A robot's wheel arm needs one pin that takes the suspension spring and also limits the arm's travel. All distances run inboard from the pin's seat in the arm.

- The seat is a recess of 24.1 mm diameter, 2 mm deep, in an aluminium arm. Behind it, 0.5 mm below the seat, ends a 15 mm axle with an M8 thread 16 mm deep. The axle's 24 mm collar bears on the arm's far face, 10.7 mm behind the seat. The pin must draw this axle tight against the arm.
- The spring rod's eye, 10.2 mm in bore, lies from 4.5 to 23.5 mm and turns on the pin.
- A fixed steel plate lies from 26.2 to 31 mm. The pin runs in its curved slot, 10.6 mm wide, and strikes the ends.
- Free room reaches to 50 mm, too little for a key behind the pin. The pin is tightened from that side on the bench, before eye and plate go over it.
- Loads: about 150 N from the spring; 640 N at the slot.
- Dry indoor use, with splashes from mopped floors; 200 pieces a year.

Eye and slot call for a 10 mm pin. From the flange to the middle of the slot plate is 24.6 mm, so 640 N bends the pin with 15.7 N m, or 160 MPa. Knocks come on top, so I turn it from 42CrMo4 and blacken it.

Stud, flange and pin are one piece, which leaves no joint to work loose between them. The M8 stud is 14 mm long with a 6.3 mm neck at its root, so the flange seats fully. The flange, 24 x 4 mm, is centred by the recess, spreads the clamp over the aluminium and ends 0.5 mm short of the eye.

The pin runs 34 mm past the flange, 7 mm beyond the slot plate. That puts the 5 mm deep hexagon socket for a 6 mm key outside the part of the pin that strikes the slot.

The part in FreeCAD (millimetres):

```python
"""Stop pin. Strut pin and suspension stop; z = 0 is its seat, the floor of the arm's recess, and z points inboard. Its flange clamps the arm against the axle's collar, and its socket takes a 6 mm key."""

import math
import FreeCAD as App
import Part
from FreeCAD import Vector

tan = lambda a: math.tan(math.radians(a))
PIN_D = 10
PIN_L = 34
PIN_FLANGE = 24
PIN_FLANGE_T = 4
PIN_STUD, PIN_NECK, PIN_KEY, PIN_SOCKET = 14, (6.3, 2), 6, 5


def blind_hole(d, depth, place):
    """A drilled hole with its point, down the -z of `place`."""
    point = d / 2 / tan(59)
    bore = Part.makeCylinder(d / 2, depth, place - Vector(0, 0, depth))
    tip = Part.makeCone(0, d / 2, point, place - Vector(0, 0, depth + point))
    return bore.fuse(tip)


def turned(*outline):
    """A body turned about z from its (radius, z) outline; a third number chamfers that corner."""
    corners = [Vector(p[0], 0, p[1]) for p in outline]
    points = []
    for i, p in enumerate(outline):
        corner = corners[i]
        if len(p) == 3:
            for other in (corners[i - 1], corners[(i + 1) % len(corners)]):
                points.append(corner + (other - corner).normalize() * p[2])
        else:
            points.append(corner)
    section = Part.Face(Part.makePolygon(points + points[:1]))
    return section.revolve(Vector(0, 0, 0), Vector(0, 0, 1), 360)


(neck, neck_l), r, end = PIN_NECK, PIN_D / 2, PIN_FLANGE_T + PIN_L
pin = turned((0, -PIN_STUD), (4, -PIN_STUD, 0.8), (4, -neck_l), (neck / 2, -neck_l), (neck / 2, 0), (PIN_FLANGE / 2, 0, 0.3), (PIN_FLANGE / 2, PIN_FLANGE_T, 0.5),
             (r, PIN_FLANGE_T), (r, end, 0.6), (0, end))
pin = pin.cut(blind_hole(PIN_KEY, PIN_SOCKET + 1, Vector(0, 0, end)))
key_r = (PIN_KEY + 0.1) / 2 / math.cos(math.radians(30))
hexagon = [Vector(key_r * math.cos(math.radians(a)), key_r * math.sin(math.radians(a)), end) for a in range(0, 360, 60)]
socket = Part.Face(Part.makePolygon(hexagon + hexagon[:1])).extrude(Vector(0, 0, -PIN_SOCKET))
pin = pin.cut(socket)

result = pin
Part.show(result)
```
